When a pod leaves, a spring lifts the gas nozzle back to rest, and this small piece on its stem has to bring it back to centre and level every time. It works against a polished steel holder, dry, in a cleanroom where rubbed-off particles are a problem.

Datum is the holder's flat underside. A conical seat there is 19.7 mm across at datum and narrows to 14 mm, 2 mm higher; the flat round it runs out to 27 mm. The nozzle's stem is 8 mm. A 9 mm shoulder on it sits 2.1 mm above datum and a retaining ring 1.5 mm below. The spring draws the piece up with 1.8 N. At rest the nozzle should be within 0.2 mm of centre. We need 4,000 a year.

Two faces share the work: a cone centres the nozzle and a flange levels it. A cone alone would let the nozzle rock in its seat.

The cone has the seat's angle but is 0.1 mm smaller in diameter. The flange therefore lands on the flat before the cone can wedge, and the nozzle, with its play in the bore, stops within 0.1 mm of centre. The flange is 24 mm across, so it bears on a ring about 2 mm wide outside the 19.7 mm opening and stays inside the 27 mm flat.

It is 1.5 mm thick, which with the 2 mm cone makes 3.5 mm in the 3.6 mm between shoulder and ring. The bore is 8.1 mm for an easy push onto the stem.

Acetal slides on polished steel without oil, and 1.8 N barely loads it. The piece is turned, drilled and parted from rod; at this size and number a mould isn't needed.

The part in build123d (millimetres):

```python
"""Centring cone. z = 0 is its small end, 2 mm above datum when the piece is seated."""

import math
from build123d import *

FRAME_H = 6
POCKET_L = 3.5
SEAT_D, SEAT_LAND, SEAT_ANGLE = 14, 0.5, 110  # the holder's seat; leaves the nozzle's 9 mm shoulder 2.5 mm of float all round
FLANGE_D, FLANGE_T, CONE_PLAY, CONE_BORE = 24, 1.5, 0.1, 8.1  # the cone centres the nozzle, then its flange lands on the holder and levels it
SEAT_L = FRAME_H - POCKET_L - SEAT_LAND
CONE_D = SEAT_D + 2 * SEAT_L * math.tan(math.radians(SEAT_ANGLE / 2))
DOWN = (Align.CENTER, Align.CENTER, Align.MAX)

with BuildPart() as cone:
    Cone((CONE_D - CONE_PLAY) / 2, (SEAT_D - CONE_PLAY) / 2, SEAT_L, align=DOWN)
    with Locations((0, 0, -SEAT_L)):
        Cylinder(FLANGE_D / 2, FLANGE_T, align=DOWN)
    Hole(CONE_BORE / 2)

result = cone.part
```
